At the end of a 10 mm steel rod, a robot's torch cable has to be held as it rises into its arch. The cable is 17 mm thick and lies in a split rubber liner, 27 mm in outside diameter before it is squeezed into its bore. It should run parallel to the rod, with its axis 18 to 25 mm above the rod's, which is the datum. The last 40 mm of the rod are straight and free. The cable arrives with a 25 mm plug already crimped on, and that plug has to get past. The clamp sees a 100 N pull and constant small movement, among spatter, and must be adjustable along and round the rod. The yearly number is 1,500.

The section is the same along the whole length, so I make it an extrusion and saw off 34 mm pieces. At 1,500 a year that is 51 m of profile plus saw cuts, and each piece then needs only two threads and, after painting, a 10.2 mm drill run through the lower hole. As extruded, that hole can be 0.2 mm under size, which with the paint would take up all its play on the rod.

The outline wraps two round holes. The lower one, 10.2 mm, slides on the rod; the upper one, 26 mm, squeezes the 27 mm liner onto the cable and lets the 25 mm plug pass, so the clamp needs no hinge or split. Their centres are 21 mm apart, which leaves 2.9 mm of metal between the holes. The wall round the cable is 3 mm.

Below the rod the wall grows to 5.9 mm, enough for two M5 set screws, 16 mm apart. They fix the clamp at any place and angle, and loosen with one key. The 34 mm length gives the liner a long grip, so the cable is not pinched at one point. The alloy is 6063-T6, which extrudes well; paint protects it.

CAD program (FreeCAD, mm):

```python
"""Cable clamp. The rod's axis is the Z axis, and Y points up to the cable."""

import math
import FreeCAD as App
import Part
from FreeCAD import Vector

Y = Vector(0, 1, 0)
Z = Vector(0, 0, 1)
TAP_PAST = 2.5  # how far a tap runs out of a through hole
STAY_D = 10

CLAMP_LENGTH, CLAMP_RISE = 34, 21
ROD_R, CABLE_R = 11, 16  # outside radii round the rod and the cable
CLAMP_BORE = 26  # the torch plug passes through it


def cable_clamp_face():
    """The face inside a band round the rod and cable circles."""
    # direction from each centre to its tangent point on the +X side
    ny = (ROD_R - CABLE_R) / CLAMP_RISE
    nx = math.sqrt(1 - ny ** 2)
    rod_right = Vector(ROD_R * nx, ROD_R * ny, 0)
    rod_left = Vector(-ROD_R * nx, ROD_R * ny, 0)
    cable_right = Vector(CABLE_R * nx, CLAMP_RISE + CABLE_R * ny, 0)
    cable_left = Vector(-CABLE_R * nx, CLAMP_RISE + CABLE_R * ny, 0)
    edges = [
        Part.Arc(rod_left, Vector(0, -ROD_R, 0), rod_right).toShape(),
        Part.LineSegment(rod_right, cable_right).toShape(),
        Part.Arc(cable_right, Vector(0, CLAMP_RISE + CABLE_R, 0), cable_left).toShape(),
        Part.LineSegment(cable_left, rod_left).toShape(),
    ]
    return Part.Face(Part.Wire(edges))


part = cable_clamp_face().extrude(Z * CLAMP_LENGTH)

# rod and cable bores
part = part.cut(Part.makeCylinder((STAY_D + 0.2) / 2, CLAMP_LENGTH + 2, Vector(0, 0, -1)))
part = part.cut(Part.makeCylinder(CLAMP_BORE / 2, CLAMP_LENGTH + 2, Vector(0, CLAMP_RISE, -1)))

# M5 tapped holes into the rod bore, started 1 mm outside the clamp
for z in (9, 25):
    part = part.cut(Part.makeCylinder(5 / 2, 1 + 6 + TAP_PAST, Vector(0, -ROD_R - 1, z), Y))

result = part
Part.show(result)
```
